This is the lower half of the housing for a winch that lifts a 590 g toy on its thread; take the worm wheel's upright axis as x = y = 0 and the worm's axis as z = 0. The worm lies along y at x = 13, its motor (20.1 by 15.1 by 25 mm) has its front at y = -12, the worm wheel is 3 mm wide about z = 0 on a 2 mm pin, and the spool's gear, 23 mm across, starts at z = 2 on a 3 mm pin at (-11.6, -8.1), which a lid also holds and the thread pulls with up to 14 N at z = 11. The toy's body offers screw seats at (-6, 18) and (-8, -28), z = -1.4, and a switch with its top at z = -19.5 under (-15.8, -5.7) and a nut with its top at z = -24.6 under (-4, -8) need keeping down; 150,000 a year.

All the rotating parts should drop in from above, so I part the housing at the worm's axis, z = 0, and mould this half in ABS with 1.2 mm walls. The motor lies in a cradle half as deep as its flats, which also stops it turning. The worm's tip runs in a half bearing that the lid completes.

Two posts rise from the floor, 5.6 mm across under the spool's gear and 4.6 mm under the worm wheel. Each grips the lowest 4 mm of its pin, and its top carries the gear. With the lid holding the upper ends, the thread's 14 N is shared between both halves.

Flat ears sit on the body's two screw seats, and a third takes a screw from the lid. Two thin pegs under the floor reach down over switch and nut, so neither can be pushed out of its pocket.

The model, in build123d:

```python
"""Winch case. Here the worm wheel's upright axis stands at x = -68, y = 8, and the worm's axis lies at z = 41.6."""

import math
from build123d import *

CUT = Mode.SUBTRACT
WALL = 1.6
THIN = 1.2  # walls of the gear cases
DRAFT, SHUT_OFF = 0.7, 3  # of walls, and of edges where a mould's halves meet
THIN_COVE = THIN / 2
PILOT, CLEAR, CORE_DRAFT = 2.08, 2.9, 0.6
BOSS = 5.4
WEB = 1.4
SNUG = 0.03
RUN = 0.2
BELLY = 12.5
DOOR_SCREW_X = -72
POWER_X = -86
POWER_BODY = (6.9, 12.7, 8)
MODULE = 0.5
FACE_W = 3
WHEEL_T = 40
PIN_D = 2
MOTOR_D = 20.1
MOTOR_FLATS = 15.1
MOTOR_L = 25
WINCH_Z = 41.6
WINCH_DEEP = MOTOR_FLATS / 2
WINCH_HIGH = 8.6
WINCH_TOP = 60.6
WORM_X, WORM_D, WINCH_MOTOR_Y = -55, 6, -4
WORM_Z = (4.4, 8, 16, 17, 19.5)  # from the motor: hub, both ends of the thread, shoulder, tip
WORM_Y = [WINCH_MOTOR_Y + z for z in WORM_Z]
WHEEL_AT = (WORM_X - (WORM_D + MODULE * WHEEL_T) / 2, (WORM_Y[1] + WORM_Y[2]) / 2)
SMALL_T, SPOOL_T, SPOOL_WAY = 10, 37, 215
SPOOL_MODULE = 0.6
SPOOL_AT = tuple(c + SPOOL_MODULE * (SMALL_T + SPOOL_T) / 2 * f(math.radians(SPOOL_WAY)) for c, f in zip(WHEEL_AT, (math.cos, math.sin)))
GEAR_Z = WINCH_Z + 2
SPOOL_PIN = (3, 28)
SPOOL_ROOM = 24
SPOOL_PIN_Z, WHEEL_PIN_Z = WINCH_Z - WINCH_DEEP + 0.4, WINCH_Z - WINCH_DEEP + 1.5  # the pins' lower ends
WINCH_SCREWS, WINCH_EAR = [(-74, 26), (-76, -20)], (-47, 8)


def tan(angle):
    return math.tan(math.radians(angle))


def tapered(sketch, z0, z1, draft=DRAFT, plane=Plane.XY):
    """Solids that have the sketch's size at z0 and shrink by the draft on the way to z1."""
    wires = [face.outer_wire() for face in sketch.faces()]
    ends = [w.offset_2d(-abs(z1 - z0) * tan(draft), kind=Kind.INTERSECTION) if draft else w for w in wires]
    return [plane.location * Solid.make_loft([Pos(0, 0, z0) * a, Pos(0, 0, z1) * b], ruled=True) for a, b in zip(wires, ends)]


def box(x0, x1, y0, y1, z0, z1, r=0, draft=DRAFT, plane=Plane.XY):
    """A drafted block, with corners of radius r."""
    with BuildSketch() as outline:
        with Locations(((x0 + x1) / 2, (y0 + y1) / 2)):
            RectangleRounded(abs(x1 - x0), abs(y1 - y0), r) if r else Rectangle(abs(x1 - x0), abs(y1 - y0))
    return tapered(outline.sketch, z0, z1, draft, plane)[0]


def slab(x0, x1, y0, y1, z0, z1, r=0, draft=DRAFT, plane=Plane.XY):
    """A drafted block with true flat faces, whose edges take fillets."""
    wide, long, high = abs(x1 - x0), abs(y1 - y0), abs(z1 - z0)
    less, base = high * tan(draft), Plane(((x0 + x1) / 2, (y0 + y1) / 2, z0), x_dir=(1, 0, 0), z_dir=(0, z0 - z1, 0))
    wedge = Solid.make_wedge(wide, high, long, less, less, wide - less, long - less)
    wedge = wedge.fillet(r, wedge.edges().group_by(Axis.Y)[1]) if r else wedge
    return plane.location * base.location * Pos(-wide / 2, 0, -long / 2) * wedge


def post(d, z0, z1, at=(0, 0), draft=DRAFT, plane=Plane.XY):
    """A round post or hole, d across at z0, shrinking by the draft on the way to z1."""
    base, high = Plane((*at, z0), z_dir=(0, 0, z1 - z0)), abs(z1 - z0)
    return plane.location * (Solid.make_cone(d / 2, d / 2 - high * tan(draft), high, base) if draft else Solid.make_cylinder(d / 2, high, base))


def posts(points, *sizes, **words):
    return [post(*sizes, at=p, **words) for p in points]


def inside_corners(part, where=lambda edge: True):
    """The sharp edges at which two of the part's faces meet in an inside corner, as runs that hang together."""
    normals, runs = {}, []
    for face in part.faces():
        for edge in face.edges().filter_by(lambda e: e.length > 0.02).filter_by(where):
            normal = face.normal_at(edge @ 0.5)
            if normals.setdefault(edge, normal).cross(normal).dot(edge % 0.5) > 0.5:
                met = [run for run in runs if set(edge.vertices()) & {v for e in run for v in e.vertices()}]
                runs = [run for run in runs if run not in met] + [sum(met, [edge])]
    return runs


def coved(part, radius, where=lambda edge: True):
    """The part with its inside corners rounded."""
    part = part.solid()
    for run in inside_corners(part, where):
        part = part.fillet(radius, run)
    return part


def level(z):
    """Picks the edges that lie at that height."""
    return lambda edge: all(abs((edge @ t).Z - z) < 1e-3 for t in (0, 0.3, 1))


def axle(d, x, z, y0, y1):
    """A plain round along Y."""
    return Solid.make_cylinder(d / 2, abs(y1 - y0), Plane((x, y0, z), z_dir=(0, y1 - y0, 0)))


def pin_seat(d, floor, mouth, at, plane=Plane.XY):
    """Grips the lowest 4 mm of a pin."""
    return [post(d - SNUG, floor, floor + 4, at, 0, plane), post(d - SNUG, floor + 4, mouth, at, -CORE_DRAFT, plane)]


def worm_bearing():
    return axle(2 + RUN, WORM_X, WINCH_Z, WORM_Y[3], WORM_Y[3] + 4)


def winch_mouth(side):
    """Lets the winch motor's rear bearing and terminals out of the case."""
    return box(WORM_X - 8, WORM_X + 8, WINCH_MOTOR_Y - MOTOR_L - 4, WINCH_MOTOR_Y - MOTOR_L + 0.5, WINCH_Z - side * 0.1, WINCH_Z + side * 3.4, draft=SHUT_OFF)


def winch_half(side):
    """What the winch's case and lid share: rooms for motor, worm, gears and spool on one side of the worm."""
    z, can = lambda depth: WINCH_Z + side * depth, MOTOR_D / 2 + 0.1
    wheel, spool = (WINCH_HIGH, WINCH_TOP - WINCH_Z) if side > 0 else (WINCH_DEEP, WINCH_DEEP)
    rooms = [(WORM_X - can, WORM_X + can, WINCH_MOTOR_Y - MOTOR_L - 0.1, WINCH_MOTOR_Y + 0.1, WINCH_DEEP),
             (WORM_X - 5, WORM_X + 4.2, WINCH_MOTOR_Y + 1.6, WORM_Y[3] + 0.1, 4.2),
             (WHEEL_AT[0] - 11.2, WHEEL_AT[0] + 11.2, WINCH_MOTOR_Y + 1.4, WHEEL_AT[1] + 11.4, wheel)]
    in_cleft = lambda x, y, _: WINCH_SCREWS[1][0] + 3 < x < WORM_X - can - THIN and y < WINCH_MOTOR_Y + 0.5  # between spool and motor
    with BuildPart() as half:
        add([slab(x0 - THIN, x1 + THIN, y0 - THIN - 0.2, y1 + THIN + 0.2 + (depth < 5), z(0), z(depth + THIN)) for x0, x1, y0, y1, depth in rooms])
        add(coved(half.part, THIN_COVE), mode=Mode.REPLACE)
        add(post(SPOOL_ROOM + 2 * THIN, z(0), z(spool + THIN), SPOOL_AT))
        for x, y in WINCH_SCREWS:  # ears
            add(slab(x - 4, x + 4, y + math.copysign(4, y), math.copysign(8, y), z(0), z(WEB), r=1, draft=0))
        add(slab(WORM_X + 4.6, WINCH_EAR[0] + 3.3, WINCH_EAR[1] - 3.4, WINCH_EAR[1] + 3.4, z(0), z(WEB), r=1, draft=0))
        add([*(slab(x0, x1, y0, y1, z(-0.1), z(depth)) for x0, x1, y0, y1, depth in rooms), post(SPOOL_ROOM, z(-0.1), z(spool), SPOOL_AT)], mode=CUT)
        add(coved(half.part, THIN_COVE, lambda e: not in_cleft(*e.center())), mode=Mode.REPLACE)
        if side > 0:
            fillet(half.edges().filter_by(level(z(spool + THIN))), THIN + THIN_COVE)
        add([axle(6.2, WORM_X, WINCH_Z, WINCH_MOTOR_Y - 1, WORM_Y[0]), worm_bearing(), winch_mouth(side)], mode=CUT)
    return half.part


floor = WINCH_Z - WINCH_DEEP
with BuildPart() as case:
    add(winch_half(-1))
    add([post(5.6, GEAR_Z - 0.1, floor - 0.5, SPOOL_AT, -DRAFT), post(4.6, WINCH_Z - FACE_W / 2 - 0.1, floor - 0.5, WHEEL_AT, -DRAFT)])
    add(post(2, BELLY + WALL + POWER_BODY[2] + 0.1, floor - 0.5, (POWER_X + 2.2, 2.3), -DRAFT))  # backs the power switch
    add(post(3, BELLY + WALL + 3.6, floor - 0.5, (DOOR_SCREW_X, 0), -DRAFT))  # and the door's nut
    add(coved(case.part, THIN_COVE, lambda e: e.is_closed), mode=Mode.REPLACE)
    add(post(BOSS, WINCH_Z - 1, WINCH_Z - 7.2, WINCH_EAR))
    add([*pin_seat(SPOOL_PIN[0], SPOOL_PIN_Z, GEAR_Z, SPOOL_AT), *pin_seat(PIN_D, WHEEL_PIN_Z, WINCH_Z, WHEEL_AT),
         post(PILOT, WINCH_Z, floor, WINCH_EAR, CORE_DRAFT)], mode=CUT)
    add(posts(WINCH_SCREWS, CLEAR, WINCH_Z + 1, floor, draft=0), mode=CUT)

result = case.part
```
